Design the plate that carries two melt screens and slides 215 mm in 1 s to change them, stopping the flow for less than a second. y runs from the working screen's axis to the cylinder.

- Changer body: slot 57.5 x 178 mm with 4 mm corner radii, from y -160 to 160; outlet bore 75 mm. A 110 mm bronze ring presses on the inlet side. The idle screen must be reachable outside the body.
- Each screen: breaker plate 95.9 x 26, screens 2 thick, retaining ring 3 thick for a 96 mm bore, and a 4 mm pin, 43 mm off centre, against turning.
- Cylinder rod: M27 x 2, 22 mm engaged, meeting the plate at y 300; pulls 48 kN, pushes 80 kN.
- Two heaters, 12 x 400 mm, entering from the front end.

Melt: 200 bar, 200 °C; a screen may clog fully: 250 bar then stops the extruder, and a rupture plug before the screens bursts at 350 bar. 120 a year.

Two pockets 215 mm apart fit the stroke, and put the idle pocket 7 mm outside the body. The 75 mm bores lose each other for 215 - 150 = 65 mm, or 0.3 s.

The plate is milled from 42CrMo4 flat bar, then ground and nitrided, as the bronze ring slides on it under load. At 57.4 x 177.8 mm it has 0.1 mm of play in thickness and 0.1 a side in width. Its 4 mm chamfers clear the slot's corners.

Each pocket is 96 mm wide and 34 deep. The retaining ring's groove starts 2.8 mm down, so nothing stands up under the seal. It is 3.2 mm wide, from 2.8 to 6 mm down, as a width of 3 mm would leave the 3 mm ring no play to snap in. The 0.2 mm of play lies above the ring, as breaker plate and screens fill the pocket up to 34 - 26 - 2 = 6 mm down. If a screen clogs and the stop at 250 bar fails, the melt reaches 350 bar before the plug bursts: 253 kN then press the breaker plate on the pocket's floor, about 95 MPa inside its 0.5 mm chamfer.

Heater bores beside both pockets, 70 mm off the middle, keep the waiting screen hot. Through a pocket about 4,900 mm² of section remain, so 80 kN make 16 MPa.

The part in CadQuery (millimetres):

```python
"""Slide plate. From the working pocket's axis on the inlet face."""

import cadquery as cq

PLAY = 0.05

BORE = 75
SLOT_X, SLOT_HALF = (1878, 1935.5), 89
SLIDE_Y, SLIDE_STROKE = (-140, 300), 215

CARTRIDGES_Z = (-70, 70)
CARTRIDGE_LOCK_Y = SLIDE_Y[0] + 12
CARTRIDGE_BORE = (12, 400)
ROD_TAP = (27, 28)
POCKET, POCKET_DEPTH, BREAKER_PIN, SCREEN_GROOVE = 96, 34, 43, (2.8, 6)  # the 3 mm ring has 0.2 of play, above it
SLIDE_X, SLIDE_HALF, SLIDE_EDGE = (PLAY, SLOT_X[1] - SLOT_X[0] - PLAY), SLOT_HALF - 0.1, 4
POCKETS = [(0, 0), (SLIDE_STROKE, 0)]

middle = (SLIDE_X[0] + SLIDE_X[1]) / 2

plate = (
    cq.Workplane("XY", origin=(SLIDE_X[0], SLIDE_Y[0], 0))
    .box(SLIDE_X[1] - SLIDE_X[0], SLIDE_Y[1] - SLIDE_Y[0], 2 * SLIDE_HALF, centered=(False, False, True))
    .edges("|Y")
    .chamfer(SLIDE_EDGE)
)

inlet = cq.Workplane("YZ")
pockets = inlet.pushPoints(POCKETS).circle(POCKET / 2).extrude(POCKET_DEPTH)
grooves = (
    inlet.workplane(offset=SCREEN_GROOVE[0])
    .pushPoints(POCKETS)
    .circle((POCKET + 3) / 2)
    .extrude(SCREEN_GROOVE[1] - SCREEN_GROOVE[0])
)
bores = inlet.pushPoints(POCKETS).circle(BORE / 2).extrude(SLOT_X[1] - SLOT_X[0])
breaker_pins = (
    inlet.pushPoints([(y, BREAKER_PIN) for y, _ in POCKETS])
    .circle(4 / 2)
    .extrude(POCKET_DEPTH + 8)
)

rod_tap = (
    cq.Workplane("XZ", origin=(middle, SLIDE_Y[1], 0))
    .circle(ROD_TAP[0] / 2)
    .extrude(ROD_TAP[1])
)
cartridges = (
    cq.Workplane("XZ", origin=(middle, SLIDE_Y[0], 0))
    .pushPoints([(0, z) for z in CARTRIDGES_Z])
    .circle(CARTRIDGE_BORE[0] / 2)
    .extrude(-CARTRIDGE_BORE[1])
)
cartridge_lock = (
    cq.Workplane("XY", origin=(middle, CARTRIDGE_LOCK_Y, CARTRIDGES_Z[1]))
    .circle(4 / 2)
    .extrude(SLOT_HALF - CARTRIDGES_Z[1])
)

result = (
    plate.cut(pockets)
    .cut(grooves)
    .cut(bores)
    .cut(breaker_pins)
    .cut(rod_tap)
    .cut(cartridges)
    .cut(cartridge_lock)
    .cut(cartridge_lock.mirror("XY"))
)
```
